Ten times a year we need a support for a work lamp that looks backward over the rear wall of a simulator cab. Take the wall's top edge, on its upright outer face, as datum. The lamp's axis is level, 36 mm above that edge and 490 mm from the cab's middle; its flat back has one M8 thread, and it is 85 mm across and weighs 0.46 kg. The roof's brim stops 1 mm short of the wall's outer face, so anything that rises there must stay behind it. Below, a hinge lug and a cable grommet leave the wall free for 65 mm. Jolts load the lamp with 20 N in any direction.

The wall's outer face already lies behind the brim, so a flat plate on that face can run straight up past the roof. No bend is needed, and the laser delivers the finished piece.

It is 50 mm wide and 120 high. The lower 59 mm lap the wall, which gives a long weld on each side and still clears the lug and the grommet. The upper part ends 25 mm above the lamp's centre, so the 85 mm lamp hides it from behind. One 9 mm hole takes the M8 screw.

Three millimetres of DC01 are plenty: 20 N about 48 mm from the plate makes 1 N m, or 13 MPa on 75 mm³. The 8 mm corner radii take the sharp points off an edge at the roof. Being flat, it fits either side.

The model, in CadQuery:

```python
"""Rear lamp bracket.

The origin lies on the lamp's axis, in the plane of the wall's outer face; y points up and z backward, to the lamp. The wall's top edge is at y = -36.
"""

import cadquery as cq

BRACKET_T = 3
CLEAR = {3: 3.4, 4: 4.5, 5: 5.5, 6: 6.6, 8: 9, 10: 11, 12: 13.5}  # clearance holes


def make_rear_lamp_bracket():
    return (
        cq.Workplane("XY")
        .center(0, -35)
        .rect(50, 120)
        .extrude(BRACKET_T)
        .edges("|Z")
        .fillet(8)
        .faces(">Z")
        .workplane(origin=(0, 0, 0))
        .hole(CLEAR[8])
    )


result = make_rear_lamp_bracket()
```
